Where a robot's cable harness leaves the turret for the shoulder, it needs a support that guides it down and holds it against pulls of about 50 N as the arm swings. The harness is a 40 mm fabric sleeve, running outward 55 mm to one side of the turret's axis and falling at about 17°; 36 mm below its centre, at y = −56 mm, lies a flat pad with M5 threads at (−72, −44) and (−40, −56) mm from that axis, ending at y = −66. Beyond it the casting is a shallow cone about the axis, 4 mm below the pad at a radius of 72 mm and 9 mm below it at 102, where it rounds off and falls away. It works in coolant mist, and 1,500 a year are wanted.

A light pull on a soft sleeve calls for no more than a bent plate. It is laser-cut from 2 mm DC01, bent once, tumbled so that no edge chafes the fabric, and powder-coated.

The foot, 60 × 36 mm, lies on the pad. The bend is 4 mm past the pad's edge and turns the tongue down by 12°. The tongue is 52 mm long, with corners rounded to 8 mm.

A bend of 18°, close to the sleeve's own fall, doesn't clear the casting: some 31 mm past the bend, the tongue's edge at x = −26 mm runs about 0.5 mm into the cone. 12° leaves nearly 3 mm there, and the soft sleeve takes up the 5° between its fall and the tongue's; the strap then draws it down some 6 mm.

Two slots, 3 × 8 mm, take a cable tie. Their inner edges are 42 mm apart, so the strap comes down on both sides of the 40 mm sleeve and draws it down the last 6 mm or so. A pull of 50 N at the slots, 44 mm from the screws, gives 50 × 44 / (60 × 2²/6) = 55 MPa; DC01 yields at 140 or more.

The model, in CadQuery:

```python
"""Sleeve saddle. x and y count from the turret's axis, and z from the robot's sole, so the pad lies at z = 336."""

import cadquery as cq

CLEARANCE = {3: 3.4, 4: 4.5, 5: 5.5, 6: 6.6, 8: 9, 10: 11}

SADDLE_PAD = 336
SADDLE_SCREWS = [(-72, -44), (-40, -56)]
THICKNESS = 2  # also the bend's inside radius
WIDTH = 60
MIDDLE = -56
BEND_Y = -70
BEND_ANGLE = 12  # at 18 degrees the tongue would meet the casting

pad = (
    cq.Workplane("XY", origin=(MIDDLE, BEND_Y, SADDLE_PAD))
    .box(WIDTH, 36, THICKNESS, centered=(True, False, False))
    .edges("|Z and >Y").fillet(5)
)
screw_holes = (
    cq.Workplane("XY", origin=(0, 0, SADDLE_PAD - 1))
    .pushPoints(SADDLE_SCREWS)
    .circle(CLEARANCE[5] / 2)
    .extrude(THICKNESS + 2)
)
pad = pad.cut(screw_holes)

# The bend turns about an axis along x, one inside radius below the pad
bend = (
    cq.Workplane("XZ", origin=(MIDDLE, BEND_Y, SADDLE_PAD - THICKNESS))
    .moveTo(0, 1.5 * THICKNESS)
    .rect(WIDTH, THICKNESS)
    .revolve(BEND_ANGLE, (0, 0, 0), (1, 0, 0))
)

# The tongue is drawn flat, then folded down about the bend's axis
tie_slots = (
    cq.Workplane("XY", origin=(MIDDLE, BEND_Y - 24, SADDLE_PAD - 1))
    .pushPoints([(-22.5, 0), (22.5, 0)])
    .rect(3, 8)
    .extrude(THICKNESS + 2)
    .edges("|Z").fillet(1)
)
tongue = (
    cq.Workplane("XY", origin=(MIDDLE, BEND_Y - 26, SADDLE_PAD))
    .box(WIDTH, 52, THICKNESS, centered=(True, True, False))
    .edges("|Z and <Y").fillet(8)
    .cut(tie_slots)
    .rotate((0, BEND_Y, SADDLE_PAD - THICKNESS), (1, BEND_Y, SADDLE_PAD - THICKNESS), BEND_ANGLE)
)

result = pad.union(bend).union(tongue)
```
